Two shafts in a dental handpiece meet at a bend of 19° and must turn at the same steady speed, up to 40,000 rpm, with 2 N cm at work and 3 N cm at most; this gear goes on each of them, so 8,000 are needed a year. Measured back from the point where the axes cross, each shaft has a shoulder or bearing face at 3.25 mm and from there a ground seat, 3.012 mm across, that ends at 1.0 mm; the bores around the gears are 5.8 and 5.6 mm. Another gear with a hub 0.3 mm long fits the same seats and must not be mistaken for this one. The shop's smallest cutter is 1 mm, it can't finish a hardened bore under 3 mm, and the gears live in oil and steam.

Equal speed on axes 161° apart asks for two equal bevel gears with pitch cones of 161 / 2 = 80.5°. Their apexes must meet where the axes cross, so the tooth tips lie in that plane, 3.25 mm from the back.

The gear is 5.2 mm across, 0.2 mm clear of the tighter bore. It has seven teeth, whose gaps taper inward only until they are 1 mm wide, the cutter's size. Their round roots suit a ball mill and spare the corners. A pressure angle of 14.5° gives an estimated contact ratio of 1.37, so one pair takes over before the last lets go. Backlash is 5°, or 0.23 mm at the rim.

A recess, 3.6 mm across and 1.2 mm deep, frees the teeth's inner ends. The hub is 4.7 mm across and 1.6 mm long: it gives the collet a hold and tells the gear from its short-hubbed neighbour. Stainless 420 is milled soft, hardened, and ground in the 3 mm bore for a 0.012 mm press fit.

CAD program (FreeCAD, mm):

```python
"""Bend gear. Its tooth tips and its apex lie at z = 0. The gaps taper toward the apex until they are GAP_W wide, and their roots are round."""

from math import acos, asin, atan2, cos, radians, sin

import FreeCAD as App
import Part
from FreeCAD import Vector

BEND = 19
EDGE = 0.1
TEETH = 7
BACKLASH = 5  # degrees
BEND_CONE, BEND_PRESSURE_ANGLE = (180 - BEND) / 2, 14.5  # the two pitch cones fill the angle between the shafts
GEAR_D = 5.2
GEAR_BORE = 3
GEAR_RECESS_D = 3.6
GAP_W = 1
HUB_D = 4.7
BEND_GEAR_L = 3.25  # from the back to the tooth tips and the apex, which lie at the bend
BEND_RECESS_L = 1.2
BEND_HUB_L = 1.6  # the long hub tells a bend gear from the mitre gear, which has the same bore


def flank(roll, cone, pressure_angle):
    """The way from a gear's apex to the spherical involute that bounds the gap on +x. roll is 0 on the base cone."""
    base = asin(sin(radians(cone)) * cos(radians(pressure_angle)))

    def unwound(angle):
        return angle / sin(base) - atan2(sin(angle), cos(angle) * sin(base))

    at_pitch = acos(cos(radians(cone)) / cos(base))
    turn = radians(90 / TEETH + BACKLASH / 4) + unwound(radians(roll)) - unwound(at_pitch)
    off_axis = acos(cos(radians(roll)) * cos(base))
    return Vector(sin(off_axis) * cos(turn), sin(off_axis) * sin(turn), -cos(off_axis))


def bend_flank(roll):
    """A point of a bend gear's flank, in the plane x = 1."""
    ray = flank(roll, BEND_CONE, BEND_PRESSURE_ANGLE)
    return Vector(1, ray.y / ray.x, ray.z / ray.x)


def spline(points):
    curve = Part.BSplineCurve()
    curve.interpolate(points)
    return curve.toShape()


def gap_outline(x):
    side = [Vector(x, x * p.y, x * p.z) for p in map(bend_flank, range(0, 101, 5))]
    other_side = [Vector(x, -p.y, p.z) for p in reversed(side)]
    root_r, root_z = side[0].y, side[0].z
    return Part.Wire([
        spline(side),
        Part.LineSegment(side[-1], other_side[0]).toShape(),
        spline(other_side),
        Part.Arc(other_side[-1], Vector(x, 0, root_z - root_r), side[0]).toShape(),
    ])


foot = bend_flank(0)
root_arc = Part.Arc(Vector(0, -GAP_W / 2, 0), Vector(0, 0, -GAP_W / 2), Vector(0, GAP_W / 2, 0)).toShape()
root_sides = Part.makePolygon([
    Vector(0, GAP_W / 2, 0),
    Vector(0, GAP_W / 2, 2 * GAP_W),
    Vector(0, -GAP_W / 2, 2 * GAP_W),
    Vector(0, -GAP_W / 2, 0),
])
root = Part.Face(Part.Wire([root_arc] + root_sides.Edges)).extrude(Vector(GEAR_D, 0, 0))
root.Placement = App.Placement(Vector(0, 0, 0), App.Rotation(Vector(1, 0, 0), Vector(1, 0, foot.z)))
gap = Part.makeLoft([gap_outline(x) for x in (GEAR_BORE / 2, GEAR_D)], True, True).fuse(root)

profile = [
    (GEAR_BORE / 2 + EDGE, -BEND_GEAR_L),
    (HUB_D / 2, -BEND_GEAR_L),
    (HUB_D / 2, BEND_HUB_L - BEND_GEAR_L),
    (GEAR_D / 2, BEND_HUB_L - BEND_GEAR_L),
    (GEAR_D / 2, 0),
    (GEAR_RECESS_D / 2, 0),
    (GEAR_RECESS_D / 2, -BEND_RECESS_L),
    (GEAR_BORE / 2, -BEND_RECESS_L),
    (GEAR_BORE / 2, EDGE - BEND_GEAR_L),
]
outline = Part.makePolygon([Vector(r, 0, z) for r, z in profile + profile[:1]])
gear = Part.Face(outline).revolve(Vector(0, 0, 0), Vector(0, 0, 1), 360)
for i in range(TEETH):
    gear = gear.cut(gap.rotated(Vector(0, 0, 0), Vector(0, 0, 1), i * 360 / TEETH))

result = gear
Part.show(result)
```
